Three wires, each 1.3 mm across and lying side by side, leave a servo's case through its end wall. We need something that keeps dust out, stops a tug from reaching the solder joints and spares the wires a sharp bend at the wall.

The datum is the middle wire's axis at the wall's inner face. The wall is 1.2 mm thick. Its opening is 6.0 wide and 3.0 high, centred on the datum, with corners of 1.0 radius. It is split at mid-height, and the two case halves close on the part.

Inside, a circuit board lies with its top 2.4 mm below the datum and its edge 0.8 mm from the wall. The part should also hold this board down. Outside, the chassis leaves a notch 9 mm wide, and the part may stand out 3 mm. Expect 45 °C, dust and vibration, and 3,000 servos a year.

Sealing, gripping and pressing on the board all call for something soft, so the part is moulded in NBR rubber. A core that draws out along the wires leaves their way, 3.9 x 1.3 mm. The wires are threaded through and bonded.

The neck measures 6.4 x 3.4 mm. When the case halves close, the opening squeezes it by 0.2 mm on every side, which seals the wall and grips the wires.

A flange on each side of the wall passes a tug into the case. The outer one is 7.6 x 3.8 mm and 1.0 thick. The inner one is 2.2 mm thick, so it reaches 1.4 mm over the board's edge. It extends 2.7 mm below the wires' axis where there is room for 2.4, and those 0.3 mm of squeeze hold the board down.

Outside, a tapered nose 1.2 mm long eases the bend. The part stands 2.2 mm out of the wall.

CAD program (build123d, mm):

```python
"""Strain relief."""

from build123d import *

WALL = 1.2
COVER_Z = 5.5
BOARD_Z = 2.3
BOARD_T = 0.8
BOARD_TOP_Z = BOARD_Z + BOARD_T
WIRE_D = 1.3
NECK, FLANGE, FLANGE_T, NOSE, NOSE_L, NOTCH_R = (6.0, 3.0), (7.6, 3.8), 1.0, (5.6, 3.0), 1.2, 1.0
BUFFER_T, BUFFER_SQUEEZE = 2.2, 0.3  # the inner flange, which presses on the board
BUFFER = (7.4, 2 * (COVER_Z - BOARD_TOP_Z + BUFFER_SQUEEZE))
NECK_SQUEEZE = 0.2  # by which the notch presses each wall of the rubber onto the wires, about 18%


def relief_blank():
    """Along x from the inner face of the wall: a flange each side of the neck, and a tapered nose."""
    neck = [size + 2 * NECK_SQUEEZE for size in NECK]
    with BuildPart() as blank:
        for x, length, size in ((-BUFFER_T, BUFFER_T, BUFFER), (0, WALL, neck), (WALL, FLANGE_T, FLANGE)):
            with BuildSketch(Plane.YZ.offset(x)):
                RectangleRounded(*size, NOTCH_R)
            extrude(amount=length)
        for x, size in ((WALL + FLANGE_T, (NOSE[0] + 0.8, NOSE[1] + 0.4)), (WALL + FLANGE_T + NOSE_L, NOSE)):
            with BuildSketch(Plane.YZ.offset(x)):
                RectangleRounded(*size, NOTCH_R)
        loft()
    return blank.part


def relief_core(past=0.0):
    """The way of the three wires."""
    with BuildPart() as core:
        with BuildSketch(Plane.YZ.offset(-BUFFER_T)):
            SlotCenterToCenter(2 * WIRE_D, WIRE_D)
        extrude(amount=BUFFER_T + WALL + FLANGE_T + NOSE_L + past)
    return core.part


with BuildPart() as relief:
    add(relief_blank())
    add(relief_core(), mode=Mode.SUBTRACT)

result = relief.part
```
